- Output shaft of a small gimbal motor; carries the next link of the gimbal in front of the motor.
- Datum: the motor's mounting face, z = 0; the motor lies along +z, the link along −z.
- Bearings: 4 mm bore, from z = 0 to 4 and z = 9.6 to 13.6.
- A 0.5 mm preload washer lies on the upper bearing. Axial retention must fit between it and z = 15.5.
- Rotor: a 3 mm thick end wall from z = 15.5 to 18.5, with a 2.48 mm hole.
- Mounting plate: z = −4.5 to 0, bore 16 mm. The motor is fitted with its shaft already in it, so the shaft's front end must pass this bore.
- Link: face at z = −8.5, 3.02 mm centre hole, four holes for M2.5 screws on a 10.5 mm circle.
- Load: 10 N at z = −50; torque 0.1 N m. Dry outdoor air.
- 400 a year.

The link's weight bends the shaft most at the front bearing: 10 N × 52 mm / 6.28 mm³ = 83 MPa in 4 mm. Stainless 303 carries that, turns well and needs no coating where the bearings sit. Those diameters are ground after turning.

Flange and shaft are one piece, so the flange cannot work loose from the shaft. The flange must pass the 16 mm bore, so it is 15.5 mm across; that still leaves 1.25 mm of metal outside the M2.5 threads. It is 4 mm thick, with a 3 mm pilot to centre the link.

Behind it a 5.5 mm neck reaches through the plate and ends at z = 0 as a shoulder on the inner ring of the first bearing. At the other end an E-clip in a 3.2 mm groove holds the preload washer. It takes only 0.6 mm, which fits the short space.

The last 3 mm step down to 2.5 mm, and the step stops the rotor at the right height. Torque there gives 33 MPa.

The part in build123d (millimetres):

```python
"""Gimbal shaft. The next link is screwed to its flange; its neck and an E-clip hold it in the bearings, and the bell is pressed down to its last step."""

from math import sqrt
from build123d import *

LEAD_IN = 0.3
SHAFT_D = 4
CLIP_GROOVE, CLIP_SLOT, CLIP_T = 3.2, 0.7, 0.6
SHOULDER_D = 5.5
WAVE = 0.5
HUB_NEAR = 8.5
HUB_PCD, G_FLANGE_D, G_FLANGE_T, G_PILOT_D, G_PILOT_L, G_SEAT_D = 10.5, 15.5, 4, 3, 2, 2.5
G_TOWER_H = 13.6
G_LENGTH = 18.5
G_FLOOR = 3
G_CLIP_Z = G_TOWER_H + WAVE


def square(pitch, y=0):
    return [(i * pitch / 2, y + j * pitch / 2) for j in (-1, 1) for i in (-1, 1)]


def on_circle(d):
    return square(d / sqrt(2))


def section(points):
    """Half the section of a round piece, as (radius, z)."""
    with BuildSketch(Plane.XZ) as half:
        with BuildLine():
            Polyline(*points, close=True)
        make_face()
    return half.sketch


def clip_groove(start):
    return [(SHAFT_D / 2, start), (CLIP_GROOVE / 2, start), (CLIP_GROOVE / 2, start + CLIP_SLOT), (SHAFT_D / 2, start + CLIP_SLOT)]


r, pilot, flange, neck, seat = SHAFT_D / 2, G_PILOT_D / 2, G_FLANGE_D / 2, SHOULDER_D / 2, G_SEAT_D / 2
end, back, step = -HUB_NEAR - G_PILOT_L, G_FLANGE_T - HUB_NEAR, G_LENGTH - G_FLOOR
with BuildPart() as shaft:
    revolve(section([(0, end), (pilot - LEAD_IN, end), (pilot, end + LEAD_IN), (pilot, -HUB_NEAR), (flange, -HUB_NEAR), (flange, back), (neck, back), (neck, 0), (r, 0),
                     *clip_groove(G_CLIP_Z + CLIP_T - CLIP_SLOT), (r, step - 0.2), (r - 0.2, step), (seat, step), (seat, G_LENGTH - LEAD_IN),
                     (seat - LEAD_IN, G_LENGTH), (0, G_LENGTH)]), Axis.Z)
    with Locations(*[(*p, back) for p in on_circle(HUB_PCD)]):
        Hole(1.25, G_FLANGE_T)  # M2.5

result = shaft.part
```
